- Sits between the top of a steel mast and the base of a camera positioner, and sets the positioner's height.
- Below: a level 6 mm steel cap, with a 50 mm hole on the pan axis. Its flat ends 69 mm behind that axis, where it bends down.
- Above: the positioner's flat base, 170 mm square, which must stand 20 mm over the cap.
- Four M6 bolts pass through base, riser and cap on a 101.6 mm circle, at 45° to the vehicle's length.
- Load: 45 kg of positioner and cameras. Hard braking and wind together tip it with about 140 N m.
- Rain and sun all year.
- 10 a year.

Height and bolt circle are given; what remains is how wide to make the bearing face. A wide ring resists tipping best, but the cap's flat ends 69 mm from the axis. I take a disc of 134 mm, so it just stays on the flat.

It is 20 mm S235 plate, laser-cut, which welds to the steel cap. The 60 mm bore saves about 0.4 kg at the top of the mast and still leaves 17 mm of steel inside the bolt holes. Outside them there are 12.7 mm.

The four 7 mm holes are drilled, since they are narrow for the plate's thickness. Tipping pulls each of two bolts with 140 N m / (2 x 0.072 m) = about 1 kN, little for an M6. The disc stays 18 mm inside the positioner's sides, so rain drips clear of the joint. It is tumbled, then powder-coated with the mast.

The part in CadQuery (millimetres):

```python
"""Mast riser."""

import cadquery as cq

RISER_D = 140
RISER_T = 20
PEDESTAL_PCD = 101.6

riser = (
    cq.Workplane("XY")
    .circle((RISER_D - 6) / 2)
    .circle(30)
    .extrude(RISER_T)
    .faces(">Z")
    .workplane(origin=(0, 0, RISER_T))
    .polarArray(PEDESTAL_PCD / 2, 45, 360, 4)
    .hole(7)
)

result = riser
```
